- Closes the open back of a cast cable bracket on a robot, and comes off whenever cables are changed.
- Side view, from the shoulder axis and the pedestal: the bracket's skin falls at 36° from x 56, height 621, then runs straight down at x 196. A 50 mm radius joins the two.
- The lid's seat lies 2 mm under that skin in the middle, but 1.4 mm at the sides, where the skin has fallen away by its 1° of draft and the seat has not. It is 70 mm wide, and runs from 21 mm down the slope to a height of 358. The lid may not stand proud.
- M3 threads, 31.5 mm either side of the middle: two at 32 mm down the slope, two at 475 high, two at 371.
- No load but handling. Painted to match; 600 a year.

With 2 mm of depth and a single curve, this is a sheet part. I take 5052-H32 aluminium 1.2 mm thick, which rolls without cracking. A 2 mm sheet would fill the rebate flush in the middle, but stand 0.6 mm proud along both sides, as the seat is only 1.4 mm deep there. At 1.2 mm the lid lies 0.2 mm under the skin at the sides, which leaves room for its coating, and 0.8 mm under it in the middle.

The blank is a plain strip, 70 mm wide and about 306 long, laser cut with its six 3.4 mm holes. One rolled bend turns it through 54° at 48 mm inside radius, so that it lies on the seat all the way round, and its outside follows the casting's 50 mm from the same centre. A sharp press-brake bend would stand off the seat in the middle.

Both ends stop 1 mm short of the rebate, which takes up the casting's tolerance and the spread of the bend. The holes lie 3.5 mm from the edges, over the threads, and leave 1.8 mm of metal outside them. That is enough for a cover. Powder coating comes last.

The model, in CadQuery:

```python
"""Bracket lid."""

from math import cos, radians, sin, tan
import cadquery as cq

UP = (0, 0, 1)
AHEAD = (1, 0, 0)
CLEAR = {3: 3.4, 4: 4.5, 5: 5.5, 6: 6.6, 8: 9}


def both_sides(*spots):
    return [(x, side * y) for x, y in spots for side in (1, -1)]


NOSE_TOP = 348
BRACKET_HALF = 35
BRACKET_FOOT = 10
BRACKET_TOP = 621
BRACKET_BACK = 196
BRACKET_LEAN = 36
BRACKET_CROWN = 56
BRACKET_BEND = 50
BRACKET_KNEE = BRACKET_TOP - (BRACKET_BACK - BRACKET_CROWN) * tan(radians(BRACKET_LEAN))
LID_T, LID_SEAT, LID_START, LID_END = 1.2, 2, 22, NOSE_TOP + BRACKET_FOOT + 1  # closes the bracket's back; the seat is 2 deep in the middle, but only 1.4 at the drafted sides
LEAN = radians(BRACKET_LEAN)
LID_SLOPE = cq.Plane((BRACKET_CROWN, 0, BRACKET_TOP), (cos(LEAN), 0, -sin(LEAN)), (sin(LEAN), 0, cos(LEAN)))
LID_BACK = cq.Plane((BRACKET_BACK, 0, 0), UP, AHEAD)
LID_SCREW_Y = BRACKET_HALF - 3.5
LID_SPOTS = [(LID_SLOPE, both_sides((LID_START + 10, LID_SCREW_Y))), (LID_BACK, both_sides((475, LID_SCREW_Y), (LID_END + 12, LID_SCREW_Y)))]


def lid_line(depth, start=LID_START, end=LID_END):
    """The back of the bracket, from the slope to the foot, so far under its skin: its ends and the ends of its bend."""
    reach = BRACKET_BEND * tan(radians(90 - BRACKET_LEAN) / 2)  # from the knee to either end of the bend
    knee = (BRACKET_BACK - BRACKET_CROWN) / cos(LEAN)
    first, bend = [LID_SLOPE.toWorldCoords((x, 0, -depth)) for x in (start, knee - reach)]
    back = BRACKET_BACK - depth
    return [(first.x, first.z), (bend.x, bend.z), (back, BRACKET_KNEE - reach), (back, end)]


def make_bracket_lid():
    outer, inner = lid_line(LID_SEAT - LID_T), lid_line(LID_SEAT)
    lid = (
        cq.Workplane("XZ")
        .moveTo(*outer[0])
        .lineTo(*outer[1])
        .tangentArcPoint(outer[2], relative=False)
        .lineTo(*outer[3])
        .lineTo(*inner[3])
        .lineTo(*inner[2])
        .tangentArcPoint(inner[1], relative=False)
        .lineTo(*inner[0])
        .close()
        .extrude(BRACKET_HALF, both=True)
    )
    for face, spots in LID_SPOTS:
        holes = cq.Workplane(face).pushPoints(spots).circle(CLEAR[3] / 2).extrude(-2 * LID_SEAT)
        lid = lid.cut(holes)
    return lid


result = make_bracket_lid()
```
